A bench instrument needs a removable top and sides that lift off for service. It is used indoors; 120 are needed a year.

Datum: x rearward from the front panel's back, y left of centre, height from the case's bottom edge.

- Drops between front and rear panels 588 mm apart and 330 mm high, over a floor tray 437 mm wide, but only 370 mm wide in the 8 mm next to each panel.
- Contents reach 325 mm up. Outside width at most 445 mm.
- M4 screws come through both panels at y ±200, heights 18 and 312 mm.
- An M4 earth stud stands at the rear, y -203, height 47 mm.
- Warm air leaves on the right around x 365, height 140 mm, and on the left around x 525.
- No vent wider than 6 mm.

A single bent U gives top and both sides without a seam. It is 1.2 mm DC01 steel, laser cut, bent and powder coated.

The cover must meet both panels, so each side ends in 30 mm lips turned inward. These carry clinch nuts in 5.4 mm holes, and the screws go in from outside. At 587.6 mm long it has 0.4 mm of play between the panels; 437.6 mm inside clears the tray by 0.3 mm a side. Reliefs at the upper corners keep lip and roof bends apart.

The right vent is five ring slots, each 5 mm wide, 109 mm across in all. Four 5 mm spokes hold the rings, which would otherwise fall out. On the left, 29 slots of 70 × 5 mm stand at 9 mm pitch. Together they open about 145 cm².

The model, in CadQuery:

```python
"""Cover. z counts from the bench, 15 below the case's bottom edge."""

import cadquery as cq

BOTH = (-1, 1)
CLINCH = {4: (5.4, 7.9), 5: (6.4, 8.7)}  # shank and body of a clinch nut


def four(x, y):
    return [(i * x, j * y) for i in BOTH for j in BOTH]


WIDTH, DEPTH, HEIGHT, FOOT_H = 440, 590, 330, 15
THICK, THIN = 2, 1.2  # steel sheet
MID, TOP, BACK = FOOT_H + HEIGHT / 2, FOOT_H + HEIGHT, DEPTH - THICK
COVER_LIP = 30
RELIEF = 6
COVER_L = BACK - 0.4  # it drops freely between the panels
VENT, VENT_RINGS, SPOKE, SLOT = (365, 155), (12, 22, 32, 42, 52), 5, 5
FRONT_SCREWS = [(y, MID + z) for y, z in four(200, HEIGHT / 2 - 18)]
EARTH = (-203, 62)  # stud in the rear lip

side = WIDTH / 2

# sides and top, bent at a radius of THIN
hood = (
    cq.Workplane("XY", origin=(RELIEF / 2, 0, FOOT_H))
    .box(COVER_L - RELIEF, WIDTH, HEIGHT, centered=(False, True, False))
    .edges("|X and >Z")
    .fillet(2 * THIN)
)
hood_inside = (
    cq.Workplane("XY", origin=(RELIEF / 2, 0, FOOT_H))
    .box(COVER_L - RELIEF, WIDTH - 2 * THIN, HEIGHT - THIN, centered=(False, True, False))
    .edges("|X and >Z")
    .fillet(THIN)
)
top = cq.Workplane("XY", origin=(COVER_L / 2, 0, TOP - THIN)).box(
    COVER_L, WIDTH - RELIEF, THIN, centered=(True, True, False)
)

# lips for the panels
lips = (
    cq.Workplane("XY", origin=(COVER_L / 2, -side, FOOT_H))
    .box(COVER_L, COVER_LIP, HEIGHT - RELIEF, centered=(True, False, False))
    .edges("|Z and <Y")
    .fillet(2 * THIN)
)
lips_inside = (
    cq.Workplane("XY", origin=(COVER_L / 2, -side + THIN, FOOT_H))
    .box(COVER_L - 2 * THIN, COVER_LIP - THIN, HEIGHT - RELIEF, centered=(True, False, False))
    .edges("|Z and <Y")
    .fillet(THIN)
)
lips = lips.cut(lips_inside)

cover = hood.cut(hood_inside).union(top).union(lips).union(lips.mirror("XZ"))

# screws in both lips, earth stud in the rear one
screws = cq.Workplane("YZ").pushPoints(FRONT_SCREWS).circle(CLINCH[4][0] / 2).extrude(COVER_L)
earth = cq.Workplane("YZ", origin=(COVER_L - THIN, 0, 0)).pushPoints([EARTH]).circle(4 / 2).extrude(THIN)
cover = cover.cut(screws).cut(earth)

# round vent, its rings parted by spokes
vent = cq.Workplane("XZ", origin=(VENT[0], -side, VENT[1]))
spokes = vent.rect(3 * VENT_RINGS[-1], SPOKE).extrude(-THIN).union(
    vent.rect(SPOKE, 3 * VENT_RINGS[-1]).extrude(-THIN)
)
for r in VENT_RINGS:
    ring = vent.circle(r + SLOT / 2).circle(r - SLOT / 2).extrude(-THIN)
    cover = cover.cut(ring.cut(spokes))

# slots in the other side
slots = (
    cq.Workplane("XZ", origin=(525, side, MID))
    .rarray(70 + 6, 9, 1, 29)
    .slot2D(70, SLOT)
    .extrude(THIN)
)

result = cover.cut(slots)
```
